A cord closes the middle joint of a robotic finger by 60 degrees; a spring has to open it again. Open, it must give at least 20 N mm, to lift the outer finger and draw the cord back. Shut, it should give no more than 75 N mm, since the drive has to overcome it.

The datum is the joint's axis and the finger's mid-plane. The spring sits on a drum, 6.0 mm in diameter, in a round room of 9.1 mm. Along the axis it has from -3.1 to +4.3 mm. Each of the two segments has a slot for one end of the spring, on the back, 3.7 mm behind the axis and 7 mm deep, one up and one down. Along the axis the lower slot runs from +2.85 to +4.3 mm, the upper one from -2.67 to -0.87 mm.

It works in rain and sap, at every pick. 360 a year.

A torsion spring round the drum fits the room. Its legs leave at a tangent, so the slots at 3.7 mm set the mean coil diameter at 7.4 mm. Each leg is 6.5 mm long. Both lie on the back, so that curling winds the coil up, the direction it bears best.

Six turns of 0.9 mm wire give 193,000 x 0.9⁴ / (64 x 7.4 x 6) = 45 N mm per radian. Fitted with 30 degrees of preload, the spring gives 23 N mm open and 70 N mm shut. It is drawn as it sits in the open finger.

Shut, the bending stress is 980 MPa, or about 1,070 with the coil's curvature. That calls for hard-drawn spring wire; stainless 301 also stands the wet. The spring is wound and then stress-relieved at 350 C.

The coils are 6.4 mm long in a room of 7.4. Closing shrinks their bore from 6.5 to 6.3 mm, still clear of the drum, and the outside of 8.3 mm clears the room.

The model, in CadQuery:

```python
"""Joint spring."""

import cadquery as cq

JOINTS = {"knuckle": (1, 30, 30, 5.3, 8.6), "mid joint": (3, 14, 46, 5, 8.6), "tip joint": (3, 24, 21, 4.3, 7)}
SPRINGS = {"knuckle": (1, 9.4, 6, 42), "mid joint": (0.9, 7.4, 6, 30), "tip joint": (0.6, 5.2, 8, 65)}
COIL_GAP = 0.02
COIL_END = 0.1
LEG_L = 6.5


def spring_path(joint):
    """Lower leg, coils about x, upper leg; both legs lie on the back, so that curling winds the spring up. The coils end 0.1 mm short of the room's end at x = +4.3; z runs up the open finger, and the back faces -y."""
    wire, coil, turns, _ = SPRINGS[joint]
    start = JOINTS[joint][4] / 2 - COIL_END - wire / 2
    plane = cq.Plane(origin=(start, 0, 0), xDir=(0, -1, 0), normal=(-1, 0, 0))
    helix = cq.Wire.makeHelix(wire + COIL_GAP, turns * (wire + COIL_GAP), coil / 2)
    coils = helix.moved(cq.Location(plane)).Edges()[0]
    leg = cq.Vector(0, 0, LEG_L)
    bottom, top = coils.startPoint(), coils.endPoint()
    return [cq.Edge.makeLine(bottom - leg, bottom), coils, cq.Edge.makeLine(top, top + leg)]


joint = "mid joint"

edges = spring_path(joint)
path = cq.Wire.assembleEdges(edges)
result = (
    cq.Workplane("XY", origin=edges[0].startPoint().toTuple())
    .circle(SPRINGS[joint][0] / 2)
    .sweep(path, transition="transformed")
)
```
